- 3,600 a year, six in each robot arm.
- Job: ties a thin cable tube to a joint's output plate, so that the tube turns with it and carries its angle to an encoder at the far end.
- Datum: the plate's front face is z = 0, the tube runs toward +z. Nothing may stand in front of z = 0.
- The plate has a pocket 24 mm wide to z = 4, then a 13 mm bore. An O-ring round the tube lies in that bore from z = 10.
- Four M2 threads in the pocket's floor, on an 18 mm circle.
- Tube: steel, 9.96 mm outside, 8 mm bore, starts at z = 3.
- Wires slide and twist in the bore, in a PTFE liner 0.25 mm thick, whose front end is flared to 9.4 mm over this part.
- Load: only the drag of a small seal and a ball bearing. No slip is allowed.

The load is tiny, but the tube must sit true and never slip. A small turned flange with a bonded tube does this; welding would warp a tube with a wall of 1 mm.

The flange is 23.8 mm across and 2 mm thick. Lying on the pocket's floor, it leaves 2 mm in front for the heads of four M2 screws, which are 1.6 mm high. Its 12.96 mm hub fits the bore with 0.02 mm a side and centres the tube. The hub is 6 mm long and ends at z = 10, where it backs the O-ring.

The tube's seat is a 10 mm bore, 7 mm long, which leaves 0.02 mm a side for adhesive over 220 mm². A 1 mm lip of 8 mm bore stops the tube, and its front edge is chamfered for the flare of the wires' liner. Aluminium 6061 bar turns quickly; the four holes are drilled.

The model, in build123d:

```python
"""Tube flange. Its front face is z = 0 here, which lies at z = 2 in the plate."""

import math
from build123d import *

CLEAR = {2: 2.4, 2.5: 2.9, 3: 3.4, 4: 4.5, 5: 5.5, 8: 9}
SLIP = 0.02  # a side, off the spigots
LEAD = 0.4  # lead-in chamfer
EDGE = 0.3  # broken edge
TUBE_BEARING = (10, 15, 4)  # 6700
TUBE = (9.96, 8)  # cable tube: outside, bore; its rear end has the bearing's full 10
TUBE_FLANGE = (24, 2, 13, 6)  # diameter, thickness, hub diameter, hub length
TUBE_SCREW_R = 9
TUBE_SCREW = (2, 6)


def chamfered(corners):
    """An outline of (r, z) points; a corner written (r, z, c) is chamfered by c."""
    points = []
    for k, (r, z, *c) in enumerate(corners):
        if not c:
            points.append((r, z))
            continue
        for other in (corners[k - 1], corners[(k + 1) % len(corners)]):
            share = c[0] / math.dist((r, z), other[:2])
            points.append((r + (other[0] - r) * share, z + (other[1] - z) * share))
    return points


def half_section(corners):
    with BuildSketch(Plane.XZ) as section:
        with BuildLine():
            Polyline(*chamfered(corners), close=True)
        make_face()
    return section.sketch


def tube_flange_section():
    d, t, hub, length = TUBE_FLANGE
    bore = TUBE_BEARING[0] / 2
    return [(TUBE[1] / 2, 0, LEAD), (d / 2 - 0.1, 0), (d / 2 - 0.1, t, EDGE), (hub / 2 - SLIP, t), (hub / 2 - SLIP, t + length, EDGE),
            (bore, t + length, EDGE), (bore, 1), (TUBE[1] / 2, 1)]


with BuildPart() as flange:
    revolve(half_section(tube_flange_section()), Axis.Z)
    with PolarLocations(TUBE_SCREW_R, 4, 45):
        Hole(CLEAR[TUBE_SCREW[0]] / 2)

result = flange.part
```
